Job: add lift high in the side covers of an underwater drone that works down to 100 m (10 bar), in fresh and salt water. Quantity: 10,000 a year.

The float lies in a shallow tray. In the tray's plane, take y along the drone and z up from the tray's middle line. The flat of the tray's floor is bounded by arcs of radius 23.68 at y 25 and 37.18 at y 311, joined by tangents. Outside that the corner curves up. The room is 5.1 mm deep at its shallowest.

A steel bar, 150 x 15 x 5 mm, lies on the lower tangent. Its middle is 211 mm forward of the aft arc's foot, measured along the tangent. We want at least 70 g of net lift from each float, and it must not rattle.

Lift comes from volume, so the float fills the tray. Rigid closed-cell PVC foam of 130 kg/m³ is chosen to bear 10 bar; its creep under long dives is to be tested. A flat shape of constant thickness needs no mould: a steel-rule die cuts it from sheet. In the 5.1 mm room a 5 mm sheet would leave only 0.1 mm for the glue and the sheet's tolerance, which is too little, so the sheet is sanded to between 4.6 and 4.8 mm, drawn here at 4.7. That leaves at least 0.3 mm.

The outline follows the flat of the floor, with end radii of 23.15 and 36.65 mm. That keeps the edge off the tray's curved corner by 0.53 mm; an outline 0.5 mm larger all round would clear it by only 0.03 mm, which is less than a steel-rule die holds. A notch at the foot, 151.2 mm long and 14.8 mm deep, leaves 0.6 mm at each end of the bar and 0.3 mm above it; the bar's foot stands 0.5 mm below the float's edge.

What remains is about 17,800 mm² x 4.7 mm = 84 cm³, which lifts 84 x (1 - 0.13) = 73 g. With the thinnest sheet it is 17,800 mm² x 4.6 mm = 82 cm³, which still lifts 71 g. Glue on the broad face holds it still.

The part in build123d (millimetres):

```python
"""Side float. Notched at its foot for the ballast. Here x is the tray's y, y is its z, and z runs through the sheet."""

import math
from build123d import *

SEAM = 44  # radius of the side plate's fore end
SIDE_AFT, SIDE_FORE = (25, 30.5), (311, SEAM)  # centre and radius of each round end
RIM_WIDTH = 4.2
PANEL_WALL = 1.5
PLAY = 0.2  # between mouldings
FLOAT_GAP = 0.3
FLOAT_SHEET = 4.7  # sanded to between 4.6 and 4.8, to leave room for the glue
FLOAT_INSET = 0.5  # keeps the die-cut edge off the tray's curved corner
BALLAST, BALLAST_Y = (150, 15), 236  # length and height of each bar, which is 5 thick; its middle
PANEL_FLOOR = RIM_WIDTH + PLAY + 1.5 * PANEL_WALL + 0.2  # from the side plate's edge to the flat of the panel's floor


def round_ended(aft, fore, inset=0.0, plane=Plane.YZ):
    """The outline round two circles, each given by centre and radius."""
    (y0, r0), (y1, r1) = (aft[0], aft[1] - inset), (fore[0], fore[1] - inset)
    rise = (r1 - r0) / (y1 - y0)
    top = [(y - r * rise, r * math.sqrt(1 - rise**2)) for y, r in ((y0, r0), (y1, r1))]
    bottom = [(y, -z) for y, z in top]
    with BuildSketch(plane) as sketch:
        with BuildLine():
            Line(*top)
            ThreePointArc(top[1], (y1 + r1, 0), bottom[1])
            Line(*bottom)
            ThreePointArc(bottom[0], (y0 - r0, 0), top[0])
        make_face()
    return sketch.sketch


def ballast_seat():
    """Along the panel's lower rim, in the side plate's own plane."""
    (y0, r0), (y1, r1) = SIDE_AFT, SIDE_FORE
    slope = math.degrees(math.asin((r1 - r0) / (y1 - y0)))
    return Pos(y0, 0) * Rot(0, 0, -slope) * Pos(BALLAST_Y - y0, PANEL_FLOOR - r0)


with BuildPart() as sheet:
    with BuildSketch():
        add(round_ended(SIDE_AFT, SIDE_FORE, PANEL_FLOOR + FLOAT_INSET, Plane.XY))
        with Locations(ballast_seat()):
            RectangleRounded(BALLAST[0] + 4 * FLOAT_GAP, 2 * (BALLAST[1] + FLOAT_GAP), 1, mode=Mode.SUBTRACT)
    extrude(amount=FLOAT_SHEET)

result = sheet.part
```
